- 120,000 shafts a year, each carrying a 35 mm propeller and its gear in a flying camera.
- Datum: top face of the lower bush; heights upward.
- Lower bush: bore 1.53 mm, from −1.0 to 0. Upper bush: the same bore, from 6.8 to 7.8. Both are oiled bronze.
- Gear: bore 1.55 mm, pressed on from above; its seat must lie at 0.4 mm, and its hub ends at 6.42. A shim with a 1.48 mm bore follows it.
- Propeller: nylon hub with a 0.95 mm bore, 3.1 mm high, underside at 8.5 mm, where the bore opens at 45° to 1.5 mm. It is pushed on and pried off with about 45 N, and must stop at that height.
- The craft's underside is at −1.1 mm, its top at 11.9.
- Torque 1.3 mN m at most, 33,700 rpm.
- The shaft's foot can be backed from below.

Four diameters on a 12.5 mm pin would waste time and steel on a lathe at this volume. A header forms them from wire, and only the journals, the flange's thrust face and the cone are ground. Stainless 420 can be hardened, which the journals need at 2.6 m/s in bronze.

The journals are 1.5 mm. A flange of 2.3 x 0.4 mm runs on the lower bush with its underside and seats the gear with its top, so one feature sets both heights. Above it a knurled 1.6 mm collar grips the gear. It ends 0.8 mm below the upper bush, so the shim finds a smooth 1.5 mm seat.

At 8.5 mm a cone narrows the shaft to a 1 mm tip, and the propeller stops on it. Torque shears the tip with 16 x 1.3/π = 6.6 MPa, and a 45 N push loads it with 57 MPa, both small for this steel. The foot reaches −0.9 mm, inside the bush but open to a backing pin.

The model, in build123d:

```python
"""Rotor shaft. It stands on z = 0, which is 0.9 mm below the brief's datum.
SHAFT_Z, FLANGE_Z and PROP_Z count from the craft's underside, COLLAR_END from the shaft's foot."""

from build123d import *

WALL = 0.9
BUSH_FLANGE_T = 0.2
SHAFT_D, SHAFT_L, SHAFT_Z, SHAFT_CHAMFER = 1.5, 12.5, 0.2, 0.15
FLANGE_D, FLANGE_T, FLANGE_Z = 2.3, 0.4, WALL + BUSH_FLANGE_T  # the shaft's flange runs on the lower bush, and the crown gear is pressed down on it
TIP_D = 1
TIP_CHAMFER = 0.1
COLLAR_D = 1.6
COLLAR_END = 6.9
PROP_Z = 9.6
LOW = (Align.CENTER, Align.CENTER, Align.MIN)

with BuildPart() as shaft:
    Cylinder(SHAFT_D / 2, PROP_Z - SHAFT_Z, align=LOW)
    chamfer(shaft.edges().group_by(Axis.Z)[0], SHAFT_CHAMFER)
    with Locations((0, 0, FLANGE_Z - SHAFT_Z)):
        Cylinder(FLANGE_D / 2, FLANGE_T, align=LOW)
        Cylinder(COLLAR_D / 2, COLLAR_END - FLANGE_Z + SHAFT_Z, align=LOW)
    with Locations((0, 0, PROP_Z - SHAFT_Z)):  # the cone also leads the shaft into the upper bush
        Cone(SHAFT_D / 2, TIP_D / 2, (SHAFT_D - TIP_D) / 2, align=LOW)
        Cylinder(TIP_D / 2, SHAFT_L - PROP_Z + SHAFT_Z, align=LOW)
    chamfer(shaft.edges().group_by(Axis.Z)[-1], TIP_CHAMFER)

result = shaft.part
```
